A pyrometer looks into a reactor from a small stand on a bench. The stand has a lower plate and this upper one, which carries the pyrometer's cross slide.

Datum: the middle of the four stand screws, on the lower plate's top face.
- Four M6 screws come up through bench and lower plate, 140 mm apart in x and 164 mm in y, and stand 8 mm proud.
- The slide's foot is 66 mm square, with four M5 threads 10 mm deep in its underside, 50 × 50 mm apart. Its middle lies at x −35, y −6.
- The slide can't be reached from above, and this part must lie flat on the lower plate.
- Slide, post, bracket and pyrometer weigh about 3 kg. The aim mustn't shift when the slide's screws are turned by hand.
- The reactor's flange begins 148 mm to the left.
- 100 a year

Flatness and stiffness matter here, not strength: 3 kg is nothing, but a plate that rocks spoils the aim. Aluminium tooling plate comes flat, so only outline and holes need milling. I make it 176 × 200 mm, which takes in the screw pattern with 18 mm to each edge and stays 60 mm clear of the reactor.

The thickness is 12 mm. The stand screws reach 8 mm into it, 1.3 times their diameter, which suits M6 in aluminium, and they don't come through the top. Their threads are cut right through the plate, so no nuts are needed.

The slide is screwed on from below before the plate goes onto the stand. Its four M5 holes are countersunk in the underside, so the heads lie below the face. M5 × 20 screws then reach 8 mm into the slide's 10 mm threads. The lower edges have a 1 mm chamfer.

CAD program (build123d, mm):

```python
"""Stand plate."""

from build123d import *

AXIS_X, AXIS_Y = 322, -400
STAND, STAND_SIZE, STAND_T, STAND_SCREWS = (630, -366), (176, 200), 12, (140, 164)
SLIDE_SCREWS = 50
SLIDE_AT = (AXIS_X + 273, AXIS_Y + 28)
UP = (0, 0, 1)
DOWN = (0, 0, -1)
RIGHT = (1, 0, 0)
BACK = (0, 1, 0)
HANGING = (Align.CENTER, Align.CENTER, Align.MAX)


def at(point, z=UP, x=None):
    """A place whose z axis points along z."""
    return Plane(origin=point, z_dir=z, x_dir=x or (BACK if abs(z[0]) == 1 else RIGHT)).location


def corners(w, h, centre=(0, 0)):
    return [(centre[0] + i * w / 2, centre[1] + j * h / 2) for i in (-1, 1) for j in (-1, 1)]


def level(points, z, way=UP):
    """Places at one height, for holes and for what goes into them."""
    return [at((x, y, z), way) for x, y in points]


def plate(w, h, r, z0, z1, mode=Mode.ADD, centre=(0, 0)):
    with BuildSketch(Plane(origin=(*centre, z0))) as sketch:
        RectangleRounded(w, h, r)
    extrude(sketch.sketch, z1 - z0, mode=mode)


def drill(places, d, depth):
    """Holes that go in against each place's z."""
    with Locations(*places):
        Cylinder(d / 2, depth, align=HANGING, mode=Mode.SUBTRACT)


def countersink(places, thread, depth):
    """Clearance holes for ISO 10642 screws."""
    drill(places, round(1.1 * thread + 0.05, 1), depth)
    with Locations(*places):
        Cone(0.5 * thread, 1.13 * thread, 0.63 * thread, align=HANGING, mode=Mode.SUBTRACT)


with BuildPart() as top:
    plate(*STAND_SIZE, 2, 0, STAND_T)
    chamfer(top.edges().group_by(Axis.Z)[0], 1)
    drill(level(corners(*STAND_SCREWS), STAND_T), 6, STAND_T)  # M6
    countersink(level(corners(SLIDE_SCREWS, SLIDE_SCREWS, (SLIDE_AT[0] - STAND[0], SLIDE_AT[1] - STAND[1])), 0, DOWN), 5, STAND_T)

result = top.part
```
